- Holds a drone's folded arm against the body during transport; the arm goes in and comes out by hand.
- Mounts on a flat upright nylon wall with two 2.9 mm tapping screws, 23 mm apart along the arm's direction. Datum: midway between them, on the wall.
- The arm is a 30 mm carbon tube. Stowed, it climbs 17° toward the drone's tail, and the line of the screws with it. Its axis lies 71.3 mm out from the wall and 78 mm above the datum, measured square to that line, and is parallel to the wall within a degree or so.
- The tube arrives from outside, rising 7° to the horizontal as it comes in.
- Two bought rubber bumpers, 6 mm across and 2 mm high, are available to bond in.
- Load: 70 N at the tube in any direction, from an arm of 1.5 kg on a rough track.
- Outdoors, wet with spray mix.
- 20,000 a year.

The tube sits well out and up from its screws, so this is a bracket with a mouth at its end. I mould it in PA6, which is tough enough for jaws that get knocked. The strut is 14 mm wide and cored from both faces to a 2.8 mm web with rims round it; that keeps walls even and leaves material where bending needs it. It is weakest just above the foot's elbow, where it is about 13 mm deep: in the worst direction across the tube, 70 N × 83 mm = 5.8 N·m gives about 17 MPa. Along itself the tube slides in its seat and the arm's hinge holds it, so there it only rubs: 0.3 × 70 N × 83 mm = 1.7 N·m, sideways on the strut, adds about 10 MPa. Moist PA6 yields at about 40 MPa.

The mouth is 31.2 mm wide and turned down 7° to meet the tube. The bumpers stand 9 mm outside the tube's centre and leave 27.3 mm between them. The 30 mm tube needs about 1.4 mm more on each side as it passes, then lies free behind them. That is 70% of a bumper's height, too much for the rubber alone, so the jaws flex too. The upper one is a bow about 4 mm thick, which gives about 0.1 mm per newton in moist PA6. With some 0.5 mm from each bumper, it opens the other 1.7 mm at about 17 N, and bears that at about 12 MPa.

By themselves the jaws do not hold 70 N straight out of the mouth: with slope and friction, the tube slips past the bumpers at about 2 × 17 N × 0.7 = 24 N. Straight up, the load bends the upper jaw: 70 N × 13 mm = 0.9 N·m gives about 32 MPa, which it bears, but the mouth opens by about 4 mm at the bumpers, and they no longer keep the tube in. So a bought strap of polyester hook-and-loop tape, 20 mm wide and 250 mm long, holds the tube against both loads.

Merely lashed round the strut, the strap could slide up its back and off over the upper jaw, so it runs through a slot of 22 × 3.4 mm in the web, behind and below the seat. One end goes over the tube on one side of the clip, the other under it on the other side, and they close in front, beneath the arm's spray hose, which they must not pinch. The slot lies 44° below the mouth's line, so 70 N straight out puts 70 N / cos 44° = 97 N on the loop, and about 70 N on each of its spread legs. The way round is about 140 mm, which leaves 110 mm of overlap: 70 N on 22 cm² is 3.2 N/cm², where new tape bears about 10 in shear. The strap is soft enough to give as the tube slides, so it adds little sideways load. Beside the slot the strut is at least 20 mm deep and the load's arm at most 36 mm, so the elbow stays the weakest place. With the arm unfolded, the strap is closed tightly round the strut, to keep it out of the rotors.

The seat opens from 15.1 mm radius at mid-width to 15.5 mm at the faces, which drafts it both ways and forgives a slightly skewed tube. The foot is 4.5 mm thick and 31 mm long, to reach both screws.

The part in CadQuery (millimetres):

```python
"""Upper stow clip. The origin is the datum; x points out from the wall, y up, square to the arm, and z along the arm."""

import math
import cadquery as cq

TUBE_D = 30
CLIP_SCREWS = 11.5
CLIP_FOOT = 4.5


def tan(angle):
    return math.tan(math.radians(angle))


def outline(points, z=0, inset=0):
    """A closed wire through corners (x, y, radius), anticlockwise, moved inward by inset."""
    corners, spots = [cq.Vector(p[0], p[1], z) for p in points], []
    for k, corner in enumerate(corners):
        a = (corner - corners[k - 1]).normalized()
        b = (corners[(k + 1) % len(corners)] - corner).normalized()
        turn = math.atan2(a.cross(b).z, a.dot(b))
        inward = cq.Vector(-a.y - b.y, a.x + b.x, 0).normalized()
        corner = corner + inward * (inset / math.cos(turn / 2))
        radius = max(points[k][2] - math.copysign(1, turn) * inset, 0.3) if len(points[k]) > 2 else 0
        back, sag = radius * abs(math.tan(turn / 2)), radius * (1 / math.cos(turn / 2) - 1)
        if radius:
            spots.append((corner - a * back, corner + inward * math.copysign(sag, turn), corner + b * back))
        else:
            spots.append((corner,))
    edges = []
    for k, spot in enumerate(spots):
        if len(spot) == 3:
            edges.append(cq.Edge.makeThreePointArc(*spot))
        edges.append(cq.Edge.makeLine(spot[-1], spots[(k + 1) % len(spots)][0]))
    return cq.Wire.assembleEdges(edges)


def oblong(length, width, radius=0, x=0, y=0):
    return [(x + a * length / 2, y + b * width / 2, *([radius] if radius else [])) for a, b in ((-1, -1), (1, -1), (1, 1), (-1, 1))]


def tiers(points, *levels):
    """A solid through one outline at several (height, inset)."""
    return cq.Workplane(obj=cq.Solid.makeLoft([outline(points, z, inset) for z, inset in levels], True))


def drafted(points, z0, z1, draft=1.0, inset=0):
    """The outline at z0, narrowing toward z1."""
    return tiers(points, (z0, inset), (z1, inset + abs(z1 - z0) * tan(draft)))


def boss(d, length, base, direction, draft=1.0):
    """A round boss or core pin, d across at its base and narrowing along direction."""
    cone = cq.Solid.makeCone(d / 2, d / 2 - length * tan(draft), length, cq.Vector(*base), cq.Vector(*direction))
    return cq.Workplane(obj=cone)


CLIP_C = (71.3, 78)  # the folded tube's middle, from the datum
CLIP_W, CLIP_MOUTH, JAW = 14, -7, 15.6  # width, the way the tube comes in, half the mouth
MOUTH = cq.Location((*CLIP_C, 0), (0, 0, 1), CLIP_MOUTH)


def top(x, y, r):
    """A corner given from the tube's middle, square to the mouth."""
    return (*(MOUTH * cq.Location((x, y, 0))).toTuple()[0][:2], r)


def stow_clip():
    """A ribbed strut with a mouth for a folded arm, which two rubber bumpers and a strap keep in."""
    h = CLIP_W / 2
    head = [
        top(-6, -JAW - 3.6, 5),
        top(17, -JAW - 3.6, 2),
        top(17, -JAW, 1),
        top(-4, -JAW, 0.5),
        top(-4, JAW, 0.5),
        top(17, JAW, 1),
        top(17, JAW + 3.6, 2),
        top(-8, JAW + 3.6, 18),
        top(-18.6, 8, 18),
        top(-27, -12, 24),
    ]
    shape = [(2, -11), (18, -7, 16), *head, (15, 11, 8), (2, 11)]

    lower = (cq.Vector(18, -7, 0), cq.Vector(*head[0][:2], 0))
    upper = (cq.Vector(15, 11, 0), cq.Vector(*head[-1][:2], 0))

    def on(edge, t):
        p = edge[0] + (edge[1] - edge[0]) * t
        return (p.x, p.y, 3.6)

    pockets = [
        [on(lower, a), on(lower, b), on(upper, d), on(upper, c)]
        for a, b, c, d in ((-0.02, 0.36, -0.03, 0.35), (0.32, 0.68, 0.31, 0.69))
    ]
    pockets += [
        [on(lower, 0.64), on(lower, 1), top(0, 0, 3.6), top(-19.4, 6, 3.6), on(upper, 1), on(upper, 0.65)],
        [(2, -11, 3.6), on(lower, 0.035), on(upper, 0.02), (2, 11, 3.6)],
    ]
    sole = [
        (0, -CLIP_SCREWS - 4),
        (CLIP_FOOT, -CLIP_SCREWS - 3.9),
        (CLIP_FOOT, CLIP_SCREWS + 3.9),
        (0, CLIP_SCREWS + 4),
    ]
    slot = [top(*corner) for corner in oblong(3.4, 22, 1.5, -19.8, -19)]  # through the web, for a 20 mm strap

    foot = (
        cq.Workplane("XZ")
        .polyline(sole)
        .close()
        .extrude(11, both=True)
        .intersect(tiers(oblong(20, 22, 0, CLIP_FOOT - 9.9), (-16, 0.3), (0, 0), (16, 0.3)))
    )
    clip = tiers(shape, (-h, 0.2), (0, 0), (h, 0.2)).union(foot)

    for pocket in pockets:
        for s in (1, -1):
            wall = boss(TUBE_D + 7, h + 1, (*CLIP_C, 0), (0, 0, s), 1.5)
            clip = clip.cut(drafted(pocket, s * h, s * 1.4, 1.5, 2.6).cut(wall))

    tube = (
        cq.Workplane("XZ", origin=(*CLIP_C, 0))
        .polyline([(0, -h), (TUBE_D / 2 + 0.5, -h), (TUBE_D / 2 + 0.1, 0), (TUBE_D / 2 + 0.5, h), (0, h)])
        .close()
        .revolve(360, (0, 0, 0), (0, 1, 0))
    )
    clip = clip.cut(tube)

    for s in (1, -1):
        clip = clip.cut(boss(3.4, CLIP_FOOT + 1, (-0.5, 0, s * CLIP_SCREWS), (1, 0, 0)))
    return clip.cut(drafted(slot, -2, 2))


result = stow_clip()
```
